- Turns a payload table from below, at 5 rpm, through 175 degrees each way.
- Datum: the lower face of the table's roller bearing; depths downward, in mm.
- Inner ring: 80 bore, ten M5 threads on a 97 circle, the first at 0 degrees. It turns with this piece.
- Outer ring: stands still, from 124.5 to 165 across, with ten screws on a 148 circle, the first at 0 degrees in mid-travel, that must stay within reach.
- Pinion: 20 teeth, module 2, 20 degrees, its axis 120 away, at depths 1 to 15. The ratio is 5:1.
- A 6 mm dowel at radius 88 and 90 degrees hangs down to depth 26 and meets the end stop.
- A 40 tube passes through the middle.
- A fixed plate lies at depth 28.
- Torque: 60 N m at peak.
- Dry and sheltered. Build: 20 a year.

A 5:1 ratio on a 20-tooth pinion gives 100 teeth and a 200 mm pitch circle. At that size the tooth force is only 60 / 0.1 = 600 N. On a 12 mm face the teeth bend at about 56 MPa, so aluminium 7075-T6 will do and saves weight. The blank is turned, drilled and reamed, then hobbed on its bore.

A pilot of 79.97 mm centres the gear in the inner ring. A 2 mm boss, 114 mm across, touches only that ring and holds the gear clear of the fixed one. Five M5 screws sit in counterbores from below, so their heads stay flush.

Ten 25 mm holes on a 150 mm circle lighten the web. They line up with the outer ring's screws, which can then be tightened with the gear in place.

The dowel presses into a 5.97 mm hole. The 70 mm bore leaves 15 mm round the tube.

The part in build123d (millimetres):

```python
"""Slew gear. z = 0 is its lower face, at depth 14, and z points up, toward the bearing."""

import math
from build123d import *

def sin(degrees):
    return math.sin(math.radians(degrees))


def cos(degrees):
    return math.cos(math.radians(degrees))


def around(circle, count, start=0):
    """Points of a bolt circle."""
    return [(circle / 2 * cos(start + 360 * k / count), circle / 2 * sin(start + 360 * k / count)) for k in range(count)]


SIDES = (1, -1)  # left, right
CLEAR = {3: 3.4, 4: 4.5, 5: 5.5, 6: 6.6, 8: 9, 10: 11, 12: 13}  # ISO 273 clearance holes
RING_BORE = 80
INNER_HOLES = around(97, 10)
CAP_BORE = 9.5
CAP_SINK = 5.4
RING_LAND = 114
MODULE = 2
WHEEL_TEETH = 100
BACKLASH = 0.1
GEAR_W, GEAR_BOSS, GEAR_PILOT, GEAR_BORE = 12, 2, 4, 70
GEAR_HOLES, GEAR_HOLE_D = around(150, 10), 25
DOG_R = 88
DOWEL_SEAT = 5.97


def outline(points, radius=0, on=Plane.XY):
    """A polygon with rounded corners."""
    turning = sum(a[0] * b[1] - a[1] * b[0] for a, b in sides(list(points)))
    with BuildSketch(on) as sketch:
        Polygon(*(points if turning > 0 else points[::-1]), align=None)
        if radius:
            fillet(sketch.vertices(), radius)
    return sketch.sketch


def circles(points, d, on=Plane.XY):
    with BuildSketch(on) as sketch:
        with Locations(*[p[:2] for p in points]):
            Circle(d / 2)
    return sketch.sketch


def sides(loop):
    return list(zip(loop, loop[1:] + loop[:1]))


def half_section(*corners):
    """Half the section of a turned piece, from corners (diameter, z) or (diameter, z, chamfer)."""
    spots, points = [Vector(c[0] / 2, c[1]) for c in corners], []
    for k, (spot, corner) in enumerate(zip(spots, corners)):
        neighbours = (spots[k - 1], spots[(k + 1) % len(spots)])
        points += [spot + (n - spot).normalized() * corner[2] for n in neighbours] if len(corner) > 2 else [spot]
    return outline([(p.X, p.Y) for p in points], on=Plane.XZ)


def gear_outline(teeth):
    """Involute spur teeth, 20 degrees, one on +x."""
    pitch = MODULE * teeth / 2
    base, root, tip = pitch * cos(20), pitch - 1.25 * MODULE, pitch + MODULE
    involute = lambda r: math.degrees(math.tan(math.acos(base / r)) - math.acos(base / r))
    half = lambda r: 90 / teeth - math.degrees(BACKLASH / 2 / pitch) + involute(pitch) - involute(max(r, base))
    spot = lambda r, angle: (r * cos(angle), r * sin(angle))
    radii = [max(base, root) + (tip - max(base, root)) * f for f in (0, 0.4, 1)]
    with BuildSketch() as sketch:
        with BuildLine():
            for middle in (360 * k / teeth for k in range(teeth)):
                for s in SIDES:
                    ThreePointArc(*[spot(r, middle + s * half(r)) for r in radii])
                    if root < base:
                        Line(spot(root, middle + s * half(root)), spot(base, middle + s * half(base)))
                Line(spot(tip, middle - half(tip)), spot(tip, middle + half(tip)))
                Line(spot(root, middle + half(root)), spot(root, middle + 360 / teeth - half(root)))
        make_face()
    return sketch.sketch


THROUGH = dict(amount=15, both=True, mode=Mode.SUBTRACT)  # a cut through one plate

face, pilot = GEAR_W + GEAR_BOSS, RING_BORE - 0.03
with BuildPart() as gear:
    extrude(gear_outline(WHEEL_TEETH), GEAR_W, (0, 0, 1))
    revolve(half_section((0, GEAR_W), (RING_LAND, GEAR_W), (RING_LAND, face), (pilot, face), (pilot, face + GEAR_PILOT, 1), (0, face + GEAR_PILOT)), Axis.Z)
    Hole(GEAR_BORE / 2)
    extrude(circles(INNER_HOLES[::2], CLEAR[5]), **THROUGH)
    extrude(circles(INNER_HOLES[::2], CAP_BORE), CAP_SINK, mode=Mode.SUBTRACT)
    extrude(circles([(0, DOG_R)], DOWEL_SEAT), **THROUGH)
    extrude(circles(GEAR_HOLES, GEAR_HOLE_D), **THROUGH)

result = gear.part
```
